A toy drone holds its height with a small air-pressure sensor on its circuit board. An open-cell foam block shields the sensor from the rotors' wind. The block has adhesive on its underside, which must never reach the sensor's port. A spacer is needed between block and board.

- Sensor: 2.5 × 2.0 mm, up to 1.0 mm high, port in its top.
- Foam block above: 5 × 4.5 mm, corners rounded 0.8 mm, centred on the sensor.
- Air must still pass to the sensor.
- No load but the block's own weight; 5 to 40 °C.
- Placed by hand; 100,000 a year.

A frame of open-cell foam round the sensor does the job. A die machined from solid steel cuts it in one stroke from sheet with adhesive on its underside, which holds it to the board. Steel rule, about 0.7 mm thick, can't be bent round so small an opening. Its outline repeats the block's 5 × 4.5 mm with 0.8 mm corners, so the two line up by eye.

The opening is 2.9 × 2.4 mm, which leaves 0.2 mm round the sensor for hand placing. What remains is a rim 1.05 mm wide on every side, enough to stick to and to cut without tearing. At 1.2 mm thick, the collar stands 0.2 mm above the sensor and holds the adhesive off the port, as long as nobody presses on the block: a squeeze of 17% closes that gap. So the collar is pressed onto the board first, and the block is then only laid on it with tweezers. Air enters through the collar's open-cell rim, because the block's adhesive can seal the opening from above.

The model, in build123d:

```python
"""Barometer collar. Keeps the foam's adhesive off the barometer's port."""

from build123d import *

FOAM_W = 5
FOAM_L = 4.5
COLLAR_HOLE_W, COLLAR_HOLE_L, COLLAR_T = 2.9, 2.4, 1.2
PAD_R = 0.8


def oblong(x0, x1, y0, y1, z, radius=0):
    with BuildSketch(Plane.XY.offset(z)) as sketch:
        with Locations(((x0 + x1) / 2, (y0 + y1) / 2)):
            Rectangle(x1 - x0, y1 - y0)
        if radius:
            fillet(sketch.vertices(), radius)
    return sketch.sketch


with BuildPart() as collar:
    extrude(oblong(-FOAM_W / 2, FOAM_W / 2, -FOAM_L / 2, FOAM_L / 2, 0, PAD_R), COLLAR_T)
    extrude(oblong(-COLLAR_HOLE_W / 2, COLLAR_HOLE_W / 2, -COLLAR_HOLE_L / 2, COLLAR_HOLE_L / 2, 0, PAD_R / 2), COLLAR_T, mode=Mode.SUBTRACT)

result = collar.part
```
